A hydraulic cylinder closes a grapple's shells. It needs the same pin joint at both ends: on its rod and on the neck of its cap.

- Each joint turns on a 35 mm pin in two hardened bushes, 42 mm outside and 24 mm long, pressed in from both sides.
- It sits between two levers whose faces are 52 mm apart.
- The rod and the neck are both 45 mm round steel, bevelled for welding. Their ends face the joint 39 mm from the pin's axis.
- At one end a tube passes the pin's axis at 50 mm.
- Push up to 141 kN; pull up to 76 kN.
- The bushes are greased from outside through an M6 nipple, in dust and rain.
- 600 a year. There is no budget for forging dies.

Pull decides the ring's wall, because push goes straight from the pin into the rod. With a radius of 36 mm round a 42 mm bore, the wall is 15 mm. Over a width of 50 mm, less the grease hole, the weaker side has 667 mm², and half of 76 kN gives 57 MPa.

The 50 mm width leaves 1 mm of play to each lever, and the radius clears the tube by 14 mm. The eye is plasma-cut from thick S355 plate, then drilled and bored, which needs no die.

The foot is flat over 66 × 50 mm, so the 45 mm rod stands fully on it with room for its weld.

Two 24 mm bushes in 50 mm leave a 2 mm gap in the middle. The nipple's hole opens into it, so one nipple feeds both bushes without a hole through either. Chamfers of 0.5 mm lead the bushes in.

CAD program (CadQuery, mm):

```python
"""Cylinder eye."""

import cadquery as cq

EYE_W = 50
BUSH_D = 42
EYE_R = 36
EYE_FOOT = 39
FOOT_R = 3
TAP_D, TAP_DEPTH = 6, 8
DRILL_D, DRILL_DEPTH = 5, 17

eye = (
    cq.Workplane("XY")
    .moveTo(0, -EYE_R)
    .lineTo(EYE_FOOT - FOOT_R, -EYE_R)
    .tangentArcPoint((EYE_FOOT, FOOT_R - EYE_R), relative=False)
    .lineTo(EYE_FOOT, EYE_R - FOOT_R)
    .tangentArcPoint((EYE_FOOT - FOOT_R, EYE_R), relative=False)
    .lineTo(0, EYE_R)
    .threePointArc((-EYE_R, 0), (0, -EYE_R))
    .close()
    .extrude(EYE_W)
)
eye = eye.cut(cq.Workplane("XY").circle(BUSH_D / 2).extrude(EYE_W))

# The mouths of the bore get their lead-in.
eye = eye.edges(cq.selectors.RadiusNthSelector(1)).chamfer(0.5)

# The tapped hole runs from the top of the eye into the bore.
result = (
    eye.copyWorkplane(cq.Workplane("ZX", origin=(0, EYE_R, EYE_W / 2)))
    .cboreHole(DRILL_D, TAP_D, TAP_DEPTH, DRILL_DEPTH)
)
```
